- Base of a floor scrubber's lifting brush deck. It carries two brush motors, and the roller's housing is joined to it.
- Datum: midway between the brush axes; x to the left, y to the rear.
- Motors stand on top at x ±182: 28 mm pilot, 4 mm deep, and three M5 on a 58 mm circle, one of them to the rear.
- The roller housing's front wall and end cheeks meet the rear edge at y 53, from x −124 to 128.
- Upright lugs stand on top between y 14 and 52: at x ±10.5 to ±14.5 for the lift, ±76 to ±80 for the links.
- A castor swivels within 50 mm of (0, −45).
- With the deck 30 mm up, a bracket fills x ±80 ahead of y −11.
- Load: 90 N up at one brush; 8 N m from each motor.
- Always wet. 400 a year.

The castor takes the middle of the front and the motors stand out at the corners, so the plate is a narrow bridge with two ears.

The bridge is 40 mm deep, from y 13 to 53. That just seats the lugs' feet and stays 8 mm behind the castor's circle. Each ear reaches 44 mm beyond its motor's axis to the front and side, with a 40 mm corner radius.

I cut it from 4 mm 304 by laser and weld the rest of the deck to it; stainless needs no coating that brushes and grit would wear away. At 4 mm the motor's pilot ends flush underneath. With 90 N under the right brush, the section beside the cheek, 63 mm wide, carries 90 × 58 = 5,220 N mm, or 31 MPa.

The pilot holes are 28.4 mm and the screw holes 5.5 mm, so both motors still drop in after welding. The welded deck is passivated as a whole.

The model, in FreeCAD:

```python
"""Deck plate. The brief's datum, midway between the brush axes, is at y = -205 here; z = 0 is the underside."""

import math

import FreeCAD as App
import Part
from FreeCAD import Vector

SIDES = (1, -1)  # left, right; the nose points to -y
CLEAR = {3: 3.4, 4: 4.5, 5: 5.5, 6: 6.6, 8: 9, 10: 11}
PLATE = 4
BRUSH_AT = (182, -205)
DECK_Y = (-192, -152)
DECK_EAR = 44
BRUSH_PILOT = 28
BRUSH_BOLTS = 58
ROLLER_LONG = 230
END_PLAY = 2
ROLLER_HALF = (ROLLER_LONG + END_PLAY) / 2
CHEEK_X = ROLLER_HALF + 12


def ring_of(count, circle, first=0):
    """Places on a bolt circle."""
    angles = [math.radians(first + 360 * k / count) for k in range(count)]
    return [Vector(circle / 2 * math.cos(a), circle / 2 * math.sin(a), 0) for a in angles]


def both_sides(half):
    """A whole outline from the points of its left half, front to rear."""
    return [*half, *[(-x, y) for x, y in reversed(half)]]


def pierce(shape, d, spots):
    """Round holes through the plate."""
    return shape.cut([Part.makeCylinder(d / 2, PLATE + 2, spot - Vector(0, 0, 1)) for spot in spots])


def upright_edges(shape):
    return [e for e in shape.Edges if e.BoundBox.ZLength > PLATE / 2]


BRUSHES_AT = [Vector(side * BRUSH_AT[0], BRUSH_AT[1], 0) for side in SIDES]

x, y = BRUSH_AT
outline = both_sides([(105, DECK_Y[0]), (x - 30, y - DECK_EAR), (x + DECK_EAR, y - DECK_EAR), (x + DECK_EAR, y + 38), (CHEEK_X + 40, DECK_Y[1])])
points = [Vector(px, py, 0) for px, py in outline]
part = Part.Face(Part.makePolygon(points + points[:1])).extrude(Vector(0, 0, PLATE))
part = part.makeFillet(DECK_EAR - 4, [e for e in upright_edges(part) if abs(e.CenterOfMass.x) > x])
part = part.makeFillet(20, [e for e in upright_edges(part) if abs(e.CenterOfMass.x) < x - 10])
part = pierce(part, BRUSH_PILOT + 0.4, BRUSHES_AT)
part = pierce(part, CLEAR[5], [spot + bolt for spot in BRUSHES_AT for bolt in ring_of(3, BRUSH_BOLTS, 90)])

result = part
Part.show(result)
```
